Design the middle housing of a 400 W servo motor, 100,000 a year. It grips the stator, and passes its heat and earth to both end brackets. Stations run from the motor's mounting face; x and y from the axis.

- **Brackets:** faces at 17 and 79.5; 55.97 spigots, 3 long, with O-rings. Outline: 60 square, corners cut back to 39 flats.
- **Stator:** steel ring 56.09 ± 0.02, from 20.3 to 65.3; holds 3.8 N m some 70 K above room heat.
- **Resin behind it:** 51.4 across, ends at 73.2, with a 6.4 wide keyway at 165°, from 72.
- **Screws:** M3 through, at (-26.7, 16.2) and its quarter turns; 3 mm dowels at (26.7, 16.2), 3.5 into each end.
- **Power socket:** flange 16.6 x 24.6 seated at y 32.2, centre x -6.25, station 70.25; neck 4.8 x 15.3; M2 at ±(6.2, 9.6), M1.6 at ±(6.2, -9.6), shaft direction first. Foam round the neck, 11.2 x 21.7, needs 1 mm.
- **Earth lug:** M3 at radius 22.2, 165°, face at 76.3.

One section serves nearly the whole length, so the frame is cut from a 6063-T6 extrusion. That needs no draft in the bore and conducts heat well. The section includes a ridge on top and a rib inside. Machining removes them except where they become the socket's pad and the earth boss, which also enters the resin's keyway.

- The bore is finished to 56 ± 0.01 mm, which gives 0.06 to 0.12 mm of grip. At 70 K the aluminium outgrows the steel by about 0.043 mm, so at least 0.017 remains.
- At 160 °C the bore opens by 56 x 23e-6 x 140 = 0.18 mm, and the ring drops in against a 0.6 mm shoulder at 65.3.
- The 3.4 mm tie holes leave 1.5 mm toward the stator's seat and 1.6 outside. The two share the pull.
- The weak spot is the single wall of 1.65 mm between each corner relief and the seat. The frame stretches like an even wall of about 3 mm, and the ring's yoke is 3.4 mm of steel. The tightest fit then pulls with (0.12 / 56) / (1 / (70,000 x 3) + 1 / (200,000 x 3.4)) = 344 N per mm of length, an estimated 208 MPa at the reliefs, against a yield of 170. So the frame yields there as it shrinks on.
- The grip survives this: the yielded wall still pulls with 170 x 1.65 = 280 N per mm, and 70 K takes off about 123. The 157 left press with 157 / 28 = 5.6 MPa, which at a friction of 0.1 holds about 120 N m. The loosest fit holds least: the 0.017 mm left to it pulls with 49 N per mm and presses with 49 / 28 = 1.7 MPa, which holds about 38 N m, against 3.8.
- The inside and end faces stay unpainted for heat and earth.

The part in CadQuery (millimetres):

```python
"""Frame."""

import math
import cadquery as cq

SIDE = 60
FLAT = 39  # what the corner reliefs leave of each side
RELIEF_R = 5
EDGE_R = 0.8
FRAME_Z = 17
REAR_Z = 79.5
TAP_DRILL = {1.6: 1.25, 2: 1.6, 3: 2.5, 4: 3.3}
DRILL_POINT = 140
M3_CLEAR = 3.4
SCREW_EDGE = 3.3  # leaves as much wall toward the stator's seat as toward the outside
SCREW_FAR, SCREW_NEAR = SIDE / 2 - SCREW_EDGE, FLAT / 2 - SCREW_EDGE
DOWEL_SEAT_L = 4.5
DOWEL_CLEAR = 3.2
BORE_D = 56
SPIGOT_L = 3
SPIGOT_END_Z = FRAME_Z + SPIGOT_L
GROOVE_AT = 0.6
STACK_L = 45
STACK_Z = SPIGOT_END_Z + 0.3
STACK_END_Z = STACK_Z + STACK_L
CHEEK_H = 5
STAR_BOARD_T = 1.2
STAR_BOARD_Z = STACK_END_Z + CHEEK_H
STAR_FACE_Z = STAR_BOARD_Z + STAR_BOARD_T
RESIN_END_Z = STAR_FACE_Z + 1.7
EXTRUDED_BORE, LAND_BORE, SEAT_RELIEF_DEPTH, SEAT_RELIEF_L = BORE_D - 1.4, BORE_D - 1.2, 0.2, 1.2
EARTH_R = 22.2
EARTH_ANGLE = 165
EARTH_BOSS_W = 6
EARTH_BOSS_Z, EARTH_FACE_Z = RESIN_END_Z - 1, REAR_Z - SPIGOT_L - 0.2
GASKET_SEAT = 1
GASKET_W = 3.1
PAD_L, PAD_W, PAD_Y = 18.5, 26.5, 33.5
PAD_X, PAD_Z = (PAD_W - FLAT) / 2, REAR_Z - PAD_L / 2
POWER_FLANGE = (16.6, 24.6, 2)
POWER_SEAT_Y = 32.2
POCKET_PLAY = 0.1
POWER_SCREW = (6.2, 9.6)
PAD_TAP_DEPTH, PAD_DRILL_DEPTH = 2.95, 3.6
POWER_PITCH = 3.5
POWER_SLOT_W = 5
POWER_SLOT_L = 3 * POWER_PITCH + POWER_SLOT_W


def polar(radius, angle):
    return radius * math.cos(math.radians(angle)), radius * math.sin(math.radians(angle))


def lean(height, angle):
    return height * math.tan(math.radians(angle))


def quarter_turns(x, y):
    return [(x, y), (-y, x), (-x, -y), (y, -x)]


def diagonal(x, y):
    return [(x, y), (-x, -y)]


def grown(size, by):
    """A rounded rectangle's sizes, wider all round."""
    return size[0] + 2 * by, size[1] + 2 * by, max(size[2] + by, 0.4)


def on_top(x, y, z):
    """A plane that looks up, its x along the shaft."""
    return cq.Plane(origin=(x, y, z), xDir=(0, 0, 1), normal=(0, 1, 0))


TIE_SPOTS = quarter_turns(-SCREW_FAR, SCREW_NEAR)
DOWEL_SPOT = (SCREW_FAR, SCREW_NEAR)
EARTH_SPOT = polar(EARTH_R, EARTH_ANGLE)
POWER_SEAT = on_top(PAD_X, POWER_SEAT_Y, PAD_Z)
PLUG_SCREW_SPOTS = diagonal(*POWER_SCREW)
SOCKET_SCREW_SPOTS = diagonal(POWER_SCREW[0], -POWER_SCREW[1])


def turned(points):
    """A solid of revolution about Z through (radius, z)."""
    return cq.Workplane("XZ").polyline(points).close().revolve(360, (0, 0, 0), (0, 1, 0))


def drilled_hole(d, depth):
    """A blind hole that runs down from the origin, with its drill's point."""
    return turned([(0, 0), (d / 2, 0), (d / 2, -depth), (0, -depth - lean(d / 2, 90 - DRILL_POINT / 2))])


def tapped_hole(size, thread, drilled):
    return drilled_hole(TAP_DRILL[size], drilled).union(cq.Workplane("XY").circle(size / 2).extrude(-thread))


def cross():
    """The motor's section: a square with a relief for the key at each mounting bolt."""
    base = cq.Workplane("XY", origin=(0, 0, FRAME_Z))
    length = REAR_Z - FRAME_Z
    return (
        base.box(SIDE, FLAT, length, centered=(True, True, False))
        .union(base.box(FLAT, SIDE, length, centered=(True, True, False)))
        .edges("|Z and (>X or <X or >Y or <Y)")
        .fillet(EDGE_R)
        .edges("|Z")
        .edges(cq.selectors.BoxSelector((-FLAT / 2 - 1, -FLAT / 2 - 1, 0), (FLAT / 2 + 1, FLAT / 2 + 1, REAR_Z)))
        .fillet(RELIEF_R)
    )


STATOR_SEAT = [  # from the front: lead-in, seat, the stack's shoulder, and on to the earth boss
    (BORE_D / 2 + 0.3, FRAME_Z), (BORE_D / 2, FRAME_Z + GROOVE_AT), (BORE_D / 2, STACK_END_Z), (LAND_BORE / 2, STACK_END_Z),
    (LAND_BORE / 2, EARTH_BOSS_Z)]
SEAT_RELIEF = [(BORE_D / 2, STACK_END_Z - SEAT_RELIEF_L), (BORE_D / 2 + SEAT_RELIEF_DEPTH, STACK_END_Z - SEAT_RELIEF_L / 2),
               (BORE_D / 2 + SEAT_RELIEF_DEPTH, STACK_END_Z), (LAND_BORE / 2, STACK_END_Z)]
SPIGOT_SEAT = [(BORE_D / 2 + 0.3, REAR_Z), (BORE_D / 2, REAR_Z - GROOVE_AT), (BORE_D / 2, EARTH_FACE_Z)]


def earth_rib():
    """The earth boss, which also keys the stator."""
    return (
        cq.Workplane("XY", origin=(0, 0, FRAME_Z))
        .center(*polar(BORE_D / 2, EARTH_ANGLE))
        .slot2D(BORE_D - 2 * EARTH_R + EARTH_BOSS_W, EARTH_BOSS_W, EARTH_ANGLE)
        .extrude(REAR_Z - FRAME_Z)
    )


def extrusion():
    """The extruded section, with the ridge and the rib from which the power pad and the earth boss are left standing."""
    hollow = (
        cq.Workplane("XY", origin=(0, 0, FRAME_Z))
        .circle(EXTRUDED_BORE / 2)
        .extrude(REAR_Z - FRAME_Z)
        .cut(earth_rib())
        .edges("|Z")
        .filter(lambda e: e.Center().x < -25)
        .fillet(EDGE_R)
    )
    ridge = (
        cq.Workplane("XY", origin=(PAD_X, SIDE / 2 - 2 * EDGE_R, FRAME_Z))
        .box(PAD_W, PAD_Y - SIDE / 2 + 2 * EDGE_R, REAR_Z - FRAME_Z, centered=(True, False, False))
        .edges("|Z and >Y")
        .fillet(0.4)
    )
    return cross().union(ridge).cut(hollow)


part = extrusion().cut(
    cq.Workplane("XY", origin=(0, SIDE / 2, -PAD_L)).box(SIDE, SIDE, REAR_Z, centered=(True, False, False))
)

# Seats of the stator and both spigots, and holes for the earth screw, tie screws and dowels
part = (
    part.cut(turned([(0, FRAME_Z), *STATOR_SEAT, (0, EARTH_BOSS_Z)]))
    .cut(turned(SEAT_RELIEF))
    .cut(turned([(0, REAR_Z), *SPIGOT_SEAT, (0, EARTH_FACE_Z)]))
    .cut(cq.Workplane("XY").pushPoints([EARTH_SPOT]).circle(3 / 2).extrude(REAR_Z))
    .cut(cq.Workplane("XY").pushPoints(TIE_SPOTS).circle(M3_CLEAR / 2).extrude(REAR_Z))
)
dowel_hole = drilled_hole(DOWEL_CLEAR, DOWEL_SEAT_L)
part = part.cut(dowel_hole.rotate((0, 0, 0), (1, 0, 0), 180).translate((*DOWEL_SPOT, FRAME_Z)))
part = part.cut(dowel_hole.translate((*DOWEL_SPOT, REAR_Z)))

# Seats of the power socket and its gasket, and the way for the leads
pocket_l, pocket_w, pocket_r = grown(POWER_FLANGE, POCKET_PLAY)
gasket_play = 2 * (GASKET_W + POCKET_PLAY)
part = (
    part.cut(
        cq.Workplane(POWER_SEAT)
        .rect(pocket_l, pocket_w)
        .extrude(PAD_Y - POWER_SEAT_Y)
        .edges("|Y")
        .fillet(pocket_r)
    )
    .cut(
        cq.Workplane(POWER_SEAT)
        .slot2D(POWER_SLOT_L + gasket_play, POWER_SLOT_W + gasket_play, 90)
        .extrude(-GASKET_SEAT)
    )
    .cut(cq.Workplane(POWER_SEAT).slot2D(POWER_SLOT_L, POWER_SLOT_W, 90).extrude(-POWER_SEAT_Y / 2))
)
for size, spots in ((2, PLUG_SCREW_SPOTS), (1.6, SOCKET_SCREW_SPOTS)):
    screw_hole = tapped_hole(size, PAD_TAP_DEPTH, PAD_DRILL_DEPTH).val()
    for x, y in spots:
        part = part.cut(cq.Workplane(obj=screw_hole.moved(POWER_SEAT.location * cq.Location((x, y, 0)))))

result = part
```
